The rotor core of an eight-pole servo motor is a 50 mm stack of these, pressed on a 38.05 mm shaft seat with a 6 mm key whose top lies 21.5 mm from the axis, and it passes 26 N m at peak. Round it are glued four rings of eight magnet tiles, each 38 degrees wide, with an inner radius of 39.05 mm. To stop cogging, each ring must stand 1.25 degrees further round than the last, yet one shape should serve the whole stack; the stator's 0.5 mm sheets around it have an 88 mm bore, and 5,000 motors are built a year.

The stator sheet's bore drops an 88 mm disc of electrical steel with every stroke, and this sheet fits inside it. So it costs no steel, keeps the 0.5 mm thickness, and 100 of them make the stack. A compound die cuts the whole outline at once.

The stagger comes from the bore. It has four keyways, each 88.75 degrees on from the one before, which is two pole pitches less 1.25 degrees. The stack is made as four packets of 25, and each takes the key in another keyway. A 3 mm hole midway between the last and the first shows the fitter where to start counting.

Eight nibs, 1 mm high, stand between the poles and place the tiles with 0.15 mm of play on each side. Their crests also carry the packets' weld seams. Eight 10 mm holes lighten the sheet under the middles of the poles, where little flux runs.

CAD program (build123d, mm):

```python
"""Rotor sheet."""

import math
from build123d import *

QUARTERS = (0, 90, 180, 270)
SEAT_D = 38
ROTOR_KEY, ROTOR_KEY_DEPTH = 6, 3.5  # a square key as long as the core clocks and drives the rotor's packets
SHEET_T = 0.5
ROTOR_D, POLES, ROTOR_HOLE_R, ROTOR_HOLE_D = 78, 8, 27.5, 10
MAGNET_SPAN = 38
MAGNET_ROWS = 4
STAGGER = 1.25
BOND = 0.05
NIB_H, NIB_PLAY, INDEX_R, INDEX_D = 1, 0.15, 25, 3  # nibs between the poles place the magnets; a hole marks the sheet's first keyway
MAGNET_R = ROTOR_D / 2 + BOND
POLE_PITCH = 360 / POLES
ROTOR_KEYWAYS = [POLE_PITCH / 2 + quarter - (row - (MAGNET_ROWS - 1) / 2) * STAGGER for row, quarter in enumerate(QUARTERS)]


def polar(radius, degrees):
    return radius * math.cos(math.radians(degrees)), radius * math.sin(math.radians(degrees))


def half_section(profile, plane=Plane.XZ):
    """A flat face from the corners of its outline. A third number at a corner rounds it."""
    with BuildSketch(plane) as section:
        Polygon(*[point[:2] for point in profile], align=None)
        for r, z, *radius in profile:
            if radius:
                fillet(section.vertices().sort_by_distance((r, z, 0))[0], radius[0])
    return section.sketch


def rotor_bore():
    """The rotor sheet's bore, with a keyway for each ring of magnets."""
    reach = SEAT_D / 2 - ROTOR_KEY_DEPTH + ROTOR_KEY + 0.3
    with BuildSketch() as bore:
        Circle(SEAT_D / 2)
        with Locations(*[Location(polar(reach, angle), angle) for angle in ROTOR_KEYWAYS]):
            RectangleRounded(ROTOR_KEY, ROTOR_KEY + 0.05, 0.4, align=(Align.MAX, Align.CENTER))
    return bore.sketch


def rotor_outline():
    """The magnets' beds, and between them the nibs, whose crests carry the packet's weld seams."""
    half = (POLE_PITCH - MAGNET_SPAN) / 2 - math.degrees(NIB_PLAY / MAGNET_R)
    root, crest = ROTOR_D / 2 - NIB_H, ROTOR_D / 2 + NIB_H
    nib = half_section([polar(root, -half), (*polar(crest, -half), 0.3), (*polar(crest, half), 0.3), polar(root, half)], Plane.XY)
    with BuildSketch() as section:
        Circle(ROTOR_D / 2)
        with PolarLocations(0, POLES, POLE_PITCH / 2):
            add(nib)
    return section.sketch


ROTOR_HOLES = [(ROTOR_HOLE_D, *polar(ROTOR_HOLE_R, k * POLE_PITCH)) for k in range(POLES)]  # under the poles' middles, where little flux runs
ROTOR_HOLES += [(INDEX_D, *polar(INDEX_R, -POLE_PITCH / 2))]

with BuildPart() as sheet:
    with BuildSketch():
        add(rotor_outline())
        add(rotor_bore(), mode=Mode.SUBTRACT)
        for d, x, y in ROTOR_HOLES:
            with Locations((x, y)):
                Circle(d / 2, mode=Mode.SUBTRACT)
    extrude(amount=SHEET_T)

result = sheet.part
```
